- Two of these stiffen the battery tray of a drone, one under each pack.
- Datum: the tray's underside, at the rear face of the front frame; x runs aft.
- The tray is 4 mm plywood. The frames are 4 mm plywood too, and the rear one's front face is at x = 354. Both can be slotted.
- A pack weighs 3.05 kg and is 170 mm long. It may stand anywhere along the tray, to trim the aircraft. Gusts reach 4 g, so it presses with 120 N.
- Two straps, 25 mm wide and 1.5 mm thick, pass flat under the tray at x = 76 and 144.
- The fuselage's skin lies 23 mm below the tray at the front frame, 28 mm at x = 40 and more further aft.
- The bay can be damp.
- 200 a year.

A pack in mid-bay is the worst place: 60 N × (177 - 42.5) mm = 8.1 N m. A 4 mm tray alone would sag under that, so the part is a beam on edge, 22 mm deep.

It is laser-cut from 4 mm aircraft plywood, the same sheet as the tray and frames, and varnished except on its glue faces. Two notches, 27 mm wide and 2.5 mm deep, let the straps pass with 1 mm to spare. The weakest section is the rear notch, where 19.5 mm remain: 7.9 N m / 254 mm³ = 31 MPa, without counting the tray glued on top.

At the front frame a depth of 22 mm would leave only about 1 mm to the skin. The beam starts there at 14 mm and reaches full depth 40 mm further aft. A tenon at each end, 10 mm high and 4 mm long, goes through its frame and carries the load without relying on glue alone.

CAD program (CadQuery, mm):

```python
"""Tray bearer. A beam under each pack; z = 0 is the tray's underside.

x runs aft from the aircraft's nose: the brief's datum, the front frame's rear face, is at x = 132 here.
"""

import cadquery as cq

PLY = 4
FRAMES = [(130, [(0, 258, 104, 64), (0, 190, 124, 44), (0, 137, 44, 14)]),
          (488, [(0, 338, 120, 32), (0, 226, 122, 112), (0, 135, 50, 16), (-99, 250, 20, 100), (99, 250, 20, 100)]),
          (860, [(0, 285, 122, 120), (0, 181, 110, 60), (-93, 250, 14, 70), (93, 250, 14, 70)]),
          (1100, [(0, 261, 136, 156)]),
          (1400, [(0, 287, 78, 82)])]
BEARER_DEPTH, BEARER_TENON = 22, 10
STRAPS_X, STRAP_WIDTH, STRAP_THICK = (208, 276), 25, 1.5


def between(first, second):
    """The middle and the clear length between two frames."""
    return (FRAMES[first][0] + FRAMES[second][0]) / 2, FRAMES[second][0] - FRAMES[first][0] - PLY


middle, length = between(0, 1)
front, back = middle - length / 2, middle + length / 2
bearer = (
    cq.Workplane("XZ")
    .polyline([(front, 0), (front, -14), (front + 40, -BEARER_DEPTH), (back, -BEARER_DEPTH), (back, 0)])
    .close()
    .extrude(PLY / 2, both=True)
)
tenons = (
    cq.Workplane("XZ")
    .center(middle, -BEARER_TENON / 2)
    .rect(length + 2 * PLY, BEARER_TENON)
    .extrude(PLY / 2, both=True)
)
straps = (
    cq.Workplane("XZ")
    .pushPoints([(x, 0) for x in STRAPS_X])
    .rect(STRAP_WIDTH + 2, 2 * STRAP_THICK + 2)
    .extrude(PLY, both=True)
)

result = bearer.union(tenons).cut(straps)
```
